- A corner of a drone's ball-shaped cage, where three rods meet and a strut to the airframe is screwed on.
- Datum: the node's centre; z straight out of the cage, x towards the first rod.
- Rods: carbon, 2.5 across. Seen from outside they leave at 0°, 124.3° and −124.3°, each sloping 11.6° inward. Their ends start 4.4 from the centre.
- Strut: its axis passes through the centre. Outward it leans 10.4° from z, towards −13°. The strut's sleeve, 9.4 across, ends square 8 inside the centre and has an M3 thread 4 deep, in a hole 5.5 deep.
- An M3 × 16 button screw comes from outside, and its head must not stand proud.
- Load: about 100 N when the cage meets a wall.
- Weight matters; 30 a year.

Four axes at odd angles meet in one small part, and 30 a year are needed. Sintered PA12 makes it without tools or set-ups.

Each rod has a tapered arm reaching 15 mm from the centre, 7.6 across at the root and 4.8 at the tip. Its seat is 2.8 wide and starts 4 mm out, so about 10.6 mm of rod is bonded. If one rod took all 100 N, the bond would see 100 / 83 = 1.2 MPa. A wall of 1 mm remains round the seat, slightly less at the flared mouth. Webs 2.8 mm thick join the arms and stop them bending towards each other.

A pad along the strut's axis meets the sleeve at its full 9.4 mm. On the outside the screw's head sinks into a 6.2 mm pocket, 5.5 − 3.5 = 2 mm deep. The head is up to 1.65 mm high and sintering strays by about 0.2 mm, so the head stays at least 0.15 mm below the surface; in a pocket of 1.7 mm it could stand 0.15 mm proud. The screw clamps 3.5 + 8 = 11.5 mm, which leaves 4.5 mm: it fills the thread and ends 1 mm short of the bottom of the sleeve's 5.5 mm hole. The rod seats end at least 1.6 mm from the screw's hole.

CAD program (OpenSCAD, mm):

```openscad
// Rear right node.

$fn = 96;
eps = 0.01;

CLEAR_3 = 3.4;  // clearance hole
CAGE_R = 210;  // a flat wall stays 10 from the blades, and 4 when it is met at 0.8 m/s
ROD_D = 2.5;
// bond gap, where a seat ends before the node's centre, and its lead-in
SEAT_PLAY = 0.3;
SEAT_FLOOR = 4;
SEAT_MOUTH = 0.2;
NODE_R = 4;
NODE_ARM = 15;
NODE_ROOT_D = 7.6;
NODE_TIP_D = 4.8;
NODE_WEB = 2.8;
NODE_WAIST = 6;
SLEEVE_D = 9.4;
SLEEVE_START = 8;
// outside a strut's node, round the screw that holds the cage on; the head stays sunk if sintering strays by 0.2
NODE_BOSS = 5.5;
NODE_SCREW_SEAT = 3.5;
MOTOR_XY = 80;
BUTTON_POCKET = 6.2;  // width for the head of an M3 screw

function unit(v) = v / norm(v);
function polar(radius, angle) = radius * [cos(angle), sin(angle)];

// Corners of the icosahedron between its poles, alternately high and low
TILT = atan(0.5);
function icosa(k) = [each polar(cos(TILT), 90 + 36 * k), sin(TILT) * (k % 2 == 0 ? 1 : -1)];

// The cage's node on the edge from corner a to corner b, nearer to a
function spot(a, b) = CAGE_R * unit(2 * icosa(a) + icosa(b));

// The node's own frame: z out of the cage, x toward the other node on its edge
origin = spot(6, 7);
toward = spot(7, 6);
out = unit(origin);
x_dir = unit(toward - out * (toward * out));
y_dir = cross(out, x_dir);
function to_local(v) = [v * x_dir, v * y_dir, v * out];

motor = [MOTOR_XY, -MOTOR_XY, origin.z];
outward = to_local(unit(origin - motor));
ways = [for (p = [toward, spot(6, 8), spot(6, 5)]) to_local(unit(p - origin))];
seat_r = (ROD_D + SEAT_PLAY) / 2;

// Turns the z axis to the given way
module facing(way) {
    rotate([0, acos(way.z), atan2(way.y, way.x)]) children();
}

// A web between two arms, hollowed by an arc on its outer side
module web(a, b) {
    spread = acos(a * b);
    end = polar(NODE_ARM - 0.6, spread / 2 - 6);
    waist = NODE_WAIST + (120 - spread) / 14;
    rise = end.x - waist;
    arc_r = (rise * rise + end.y * end.y) / (2 * rise);

    x = unit(a + b);
    y = unit(b - a);
    z = cross(x, y);
    multmatrix([
        [x.x, y.x, z.x, 0],
        [x.y, y.y, z.y, 0],
        [x.z, y.z, z.z, 0],
        [0, 0, 0, 1]
    ])
        linear_extrude(NODE_WEB, center = true)
            difference() {
                polygon([[1, 0], [end.x, -end.y], end]);
                translate([waist + arc_r, 0]) circle(arc_r, $fn = 360);
            }
}

difference() {
    union() {
        sphere(NODE_R);
        for (w = ways)
            facing(w) translate([0, 0, 1])
                cylinder(h = NODE_ARM - 1, r1 = NODE_ROOT_D / 2, r2 = NODE_TIP_D / 2);
        for (i = [0:2])
            web(ways[i], ways[(i + 1) % 3]);
        // a pad for the strut's sleeve, and the screw from outside
        facing(outward) translate([0, 0, -SLEEVE_START])
            cylinder(h = SLEEVE_START + NODE_BOSS, r1 = SLEEVE_D / 2, r2 = NODE_R + 0.3);
    }

    // the screw's hole and the pocket for its head
    facing(outward) {
        translate([0, 0, -SLEEVE_START - eps])
            cylinder(h = SLEEVE_START + NODE_BOSS + 2 * eps, d = CLEAR_3);
        translate([0, 0, NODE_SCREW_SEAT])
            cylinder(h = NODE_BOSS - NODE_SCREW_SEAT + eps, d = BUTTON_POCKET);
    }

    // the rods' seats and their lead-ins
    for (w = ways)
        facing(w) {
            translate([0, 0, SEAT_FLOOR]) cylinder(h = NODE_ARM, r = seat_r);
            translate([0, 0, NODE_ARM - 4 * SEAT_MOUTH])
                cylinder(h = 4 * SEAT_MOUTH + eps, r1 = seat_r - SEAT_MOUTH, r2 = seat_r + SEAT_MOUTH + eps / 2);
        }
}
```
